A short motorised slide lifts and lowers a laser cutting head. Spatter and dust must be kept off its screw and rails.

Heights are from the back of the slide's frame, lengths from its lower end.
- The frame is 80 mm wide. An end wall at the bottom and another at the top, whose outer face is at 142 mm, both stand 61 mm high, with 2 mm chamfers on their outer corners.
- The carriage inside reaches 60 mm high.
- Two pads on it, 12 mm wide and 24 mm either side of the middle, pass outward to the head. Over the stroke they sweep from 44 to 124 mm.
- Each side of the frame has M3 threads at 10 and 132 mm, 5 mm high.
- It must come off without moving the head's guides.
- 100 pieces a year.

The end walls already close both ends, so three sides are enough: one sheet, bent twice into a channel 80 mm wide inside and 142 mm long. It rests on the two end walls, 1 mm clear of the carriage.

5052-H32 takes a tight bend at 1.5 mm thickness. The inner radius is 2 mm, which sits over the walls' chamfers.

The pads pass through two slots, 14 mm wide and 82 mm long, from 43 to 125 mm. That is 1 mm clear on every side over the full stroke. Slots this long let dust in by themselves, so the front stays flat round them for wipers and a moving shutter to cover.

Four M3 screws hold the flanks to the frame, none of them in the guides. The blank is laser-cut with all its holes, bent, tumbled and anodised black.

The model, in build123d:

```python
"""Slide hood. With the frame, its two end walls and the shutter it shuts in the ball screw, the rails and the end switches.

Lengths run along y, from the frame's lower end at y = -24; heights run along z, from the frame's back at z = 68.
"""

import math
from collections import namedtuple
from build123d import *

STROKE = (-12, 38)
PITCH = {3: 0.5, 4: 0.7, 5: 0.8, 6: 1, 8: 1.25, 10: 1.5, 12: 1.75, 16: 2, 24: 3}
CLEAR = {3: 3.4, 4: 4.5, 5: 5.5, 6: 6.6, 8: 9, 10: 11, 12: 13.5, 16: 18}
SINK = {3: 6.2, 4: 7.8, 5: 9.5, 6: 11, 8: 14.5, 10: 18, 12: 21, 16: 30}
FRAME_Z, FRAME_THICK, FRAME_WIDTH, FRAME_Y, FRAME_FOOT = 68, 10, 80, (-24, 140), 129
HOOD_SHEET, HOOD_BEND, HOOD_TOP, HOOD_SCREWS = 1.5, 2, 118, (-14, 108)
MOUNT_PADS = (12, 30, 4)  # width, length, height: the carriage reaches the mount through two slots in the hood
MOUNT_SCREWS = (48, 20, 47)
SUBTRACT = Mode.SUBTRACT


def point(axis, level, u=0, v=0):
    """The point at a level along an axis; u and v are the other two coordinates in their order."""
    return {"X": (level, u, v), "Y": (u, level, v), "Z": (u, v, level)}[axis[-1]]


def facing(axis, level, u=0, v=0, x_dir=None):
    """A place whose z points along "+X", "-Y" and so on."""
    return Plane(point(axis, level, u, v), x_dir or ((0, 1, 0) if "X" in axis else (1, 0, 0)), point(axis, -1 if "-" in axis else 1)).location


def on(axis, level, points):
    return [facing(axis, level, *p) for p in points]


def polar(radius, angle, centre=(0, 0)):
    return centre[0] + radius * math.cos(math.radians(angle)), centre[1] + radius * math.sin(math.radians(angle))


def ring(pcd, count, start=0, centre=(0, 0)):
    return [polar(pcd / 2, start + 360 * k / count, centre) for k in range(count)]


class Screws(namedtuple("Screws", "d length grip spots")):
    """A set of socket screws; each spot lies under a head, with z toward the head."""

    def at(self, place):
        return self._replace(spots=[place * spot for spot in self.spots])

    @property
    def depth(self):
        return math.ceil(self.length - self.grip + 1.5 * PITCH[self.d])

    @property
    def mouths(self):
        return [spot * Pos(0, 0, -self.grip) for spot in self.spots]


def screws(d, grip, spots, bite=1.3):
    """The shortest stock screws that reach bite diameters into the thread."""
    return Screws(d, next(n for n in (6, 8, 10, 12, 16, 20, 25, 30, 35, 40, 45, 50, 55, 60, 65, 70, 80, 90, 100) if n >= grip + bite * d), grip, spots)


HOOD_FIXINGS = [screws(3, HOOD_SHEET, on(side, way * (FRAME_WIDTH / 2 + HOOD_SHEET), [(y, FRAME_Z + FRAME_THICK / 2) for y in HOOD_SCREWS])) for side, way in (("-X", -1), ("+X", 1))]


def spun(profile):
    """A solid of revolution about z from (diameter, level) corners."""
    return Solid.revolve(Face(Wire.make_polygon([(d / 2, 0, z) for d, z in profile])), 360, Axis.Z)


def pad(place, width, height, corner, amount, taper=0, mode=Mode.ADD):
    with BuildSketch(Plane(place)) as outline:
        RectangleRounded(width, height, corner)
    extrude(outline.sketch, amount, taper=taper, mode=mode)


def clearance(s, sunk=0):
    """Clearance holes for a screw set, with counterbores that reach sunk above the heads' seat."""
    with Locations(*s.spots):
        add(spun([(0, -s.grip), (CLEAR[s.d], -s.grip), (CLEAR[s.d], 0), *([(SINK[s.d], 0), (SINK[s.d], sunk)] if sunk else []), (0, sunk)]), mode=SUBTRACT)


def pad_centres():
    return ring(MOUNT_SCREWS[0], 2, 0, (0, MOUNT_SCREWS[2]))


def hood_slot():
    """Width and length of the slot that a pad of the carriage runs in."""
    return MOUNT_PADS[0] + 2, MOUNT_PADS[1] + STROKE[1] - STROKE[0] + 2


def slot_places():
    return [Pos(x, y + sum(STROKE) / 2, FRAME_FOOT + HOOD_SHEET) for x, y in pad_centres()]


with BuildPart() as hood:
    with BuildSketch(Plane.XZ.offset(-HOOD_TOP)):
        with Locations((0, FRAME_Z)):
            for grow, mode in ((HOOD_SHEET, Mode.ADD), (0, SUBTRACT)):
                RectangleRounded(FRAME_WIDTH + 2 * grow, 2 * (FRAME_FOOT - FRAME_Z + grow), HOOD_BEND + grow, mode=mode)
    extrude(amount=HOOD_TOP - FRAME_Y[0])
    split(bisect_by=Plane.XY.offset(FRAME_Z))
    for place in slot_places():
        pad(place, *hood_slot(), 1, -HOOD_SHEET, mode=SUBTRACT)
    for s in HOOD_FIXINGS:
        clearance(s)

result = hood.part
```
